Design the input gear between a servo motor and the reducer at a robot's shoulder. All distances run forward from the motor's mounting face, along its axis.
- Motor shaft: 22 mm, from a shoulder at 15 to its end at 55, with a 6 x 6 x 25 key centred at 30 and an M6 thread 18 deep in the end.
- Driven gears: two, module 1, 52 teeth, 20° pressure angle, on opposite sides with centres 36 from the axis, teeth from 86 to 98.
- Passage through the reducer: 38 mm wide from 41 to 70, 24 mm wide beyond.
- Torque: 9.8 N m at peak, in both directions, at up to 3,410 rpm.
- The mesh should have about 0.1 mm of backlash; the driven gears bring 0.04.
- It runs in grease. 300 a year.

Centres of 36 mm with module 1 and 52 teeth leave 20 teeth for the pinion. Its tip is 22 mm, which passes the 24 mm bore. 9.8 N m at 10 mm radius is 980 N, or 490 N per mesh. That bends a tooth with about 130 MPa, which case-hardened 16MnCr5 carries with a hard flank. The teeth are hobbed 15 wide and overlap the driven gears at both ends. They are cut with 0.06 mm of backlash.

Behind them the shank is 17 mm, just under the 17.5 root, so the hob runs out freely. With its 6.6 mm bore it sees about 10 MPa in torsion. The sleeve over the shaft is 34 mm across and ends at 62, short of the narrow passage.

A long M6 through the bore draws the pinion against the shaft's shoulder. The keyway ends in an 8 mm cross hole, where the cutting tool runs out.

The model, in FreeCAD:

```python
"""Shoulder pinion. z = 0 is the motor's mounting face, and forward is -z."""

import math
import FreeCAD as App
import Part
from FreeCAD import Vector

CLEAR = {3: 3.4, 4: 4.5, 5: 5.5, 6: 6.6, 8: 9, 10: 11, 16: 18}


def polar(r, angle):
    return r * math.cos(math.radians(angle)), r * math.sin(math.radians(angle))


def turn(profile):
    """Revolves a half section of (radius, height) about the z axis."""
    points = [Vector(r, 0, z) for r, z in profile]
    face = Part.Face(Part.makePolygon(points + points[:1]))
    return face.revolve(Vector(0, 0, 0), Vector(0, 0, 1), 360)


def steps(*rows, edge):
    """A stepped contour of (radius, height) from rows of (diameter, from, to), each outer corner chamfered."""
    points = []
    for k, (d, a, b) in enumerate(rows):
        first = k == 0 or rows[k - 1][0] < d - 2 * edge
        last = k == len(rows) - 1 or rows[k + 1][0] < d - 2 * edge
        points += [(d / 2 - edge, a), (d / 2, a + edge)] if first else [(d / 2, a)]
        points += [(d / 2, b - edge), (d / 2 - edge, b)] if last else [(d / 2, b)]
    return points


def bores(*rows, edge):
    """The same for a bore, each mouth chamfered."""
    return [(-r, z) for r, z in steps(*[(-d, a, b) for d, a, b in rows], edge=edge)]


def cut_teeth(blank, module, teeth, z0, z1, backlash):
    """Cuts the gaps of a 20 degree involute spur gear; a tooth stands on +x."""
    # backlash is this gear's share, as cut
    pitch, angle = module * teeth / 2, math.radians(20)
    base, root, top = pitch * math.cos(angle), pitch - 1.25 * module, module * (teeth + 2) / 2 + 0.2

    def involute(r):
        a = math.acos(min(base / r, 1))
        return math.tan(a) - a

    def half(r):
        return math.degrees((math.pi * module / 2 + backlash) / 2 / pitch + involute(r) - involute(pitch))

    low = max(base, root + 0.3 * module)
    foot = half(low) - math.degrees(0.22 * module / root)
    knee = [(root + 0.3 * module, half(low))] if low > root + 0.35 * module else []
    flank = [(low, half(low)), *knee, (root, foot)]
    step = 360 / teeth
    edges = []
    for k in range(teeth):
        middle = 360 * (k + 0.5) / teeth

        def at(r, side):
            return Vector(*polar(r, middle + side), z0)

        floor = [at(r, -side) for r, side in flank] + [at(r, side) for r, side in flank[::-1]]
        edges.append(Part.Arc(*[at(r, -half(r)) for r in (top, (low + top) / 2, low)]).toShape())
        edges += [Part.LineSegment(p, q).toShape() for p, q in zip(floor, floor[1:])]
        edges.append(Part.Arc(*[at(r, half(r)) for r in (low, (low + top) / 2, top)]).toShape())
        edges.append(Part.LineSegment(at(top, half(top)), at(top, step - half(top))).toShape())
    toothed = Part.Face(Part.Wire(edges)).extrude(Vector(0, 0, z1 - z0))
    gaps = Part.makeCylinder(top + 1, z1 - z0, Vector(0, 0, z0)).cut(toothed)
    return blank.cut(gaps)


RV_MODULE = 1
PINION_TEETH = 20
RV_GEAR_Z = (8, 20)
SHAFT_D = 22
SHAFT_L = 55
SHAFT_SHOULDER = 15
KEY = 6
KEYWAY = 13.8
NOSE_FACE = 20
ARM_FACE = -86  # the shoulder reducer's output face; like NOSE_FACE, the motor's mounting face, it is measured across the robot, and the two are 106 apart
PINION_BACKLASH = {1: 0.06, 0.8: 0.04}
SHAFT_BORE_END = -SHAFT_L - 0.5


def keyway(z0):
    return Part.makeBox(KEYWAY, KEY, -SHAFT_SHOULDER - z0, Vector(0, -KEY / 2, z0))


SLEEVE_D, SLEEVE_END, KEYWAY_END = 34, -62, -48
KEYWAY_RELIEF = Part.makeCylinder(8 / 2, SLEEVE_D / 2 - 6, Vector(SLEEVE_D / 2, 0, KEYWAY_END), Vector(-1, 0, 0))


def input_pinion(module, reach):
    """Blank and teeth of the pinion that reaches through a reducer to its crank gears."""
    z0, z1 = RV_GEAR_Z[0] - 1 - reach, RV_GEAR_Z[1] + 2 - reach
    tip = module * (PINION_TEETH + 2)
    shank = math.floor(tip - 4.5 * module - 0.4)
    outer = steps((tip, z0, z1), (shank, z1, SLEEVE_END), (SLEEVE_D, SLEEVE_END, -SHAFT_SHOULDER), edge=0.3)
    inner = bores((CLEAR[6], z0, SHAFT_BORE_END), (SHAFT_D, SHAFT_BORE_END, -SHAFT_SHOULDER), edge=0.3)
    return outer + inner[::-1], (module, PINION_TEETH, z0, z1, PINION_BACKLASH[module])


SHOULDER_PINION = input_pinion(RV_MODULE, NOSE_FACE - ARM_FACE)


def make_input_pinion(section, gear):
    pinion = cut_teeth(turn(section), *gear)
    pinion = pinion.cut(KEYWAY_RELIEF)
    return pinion.cut(keyway(KEYWAY_END))


result = make_input_pinion(*SHOULDER_PINION)
Part.show(result)
```
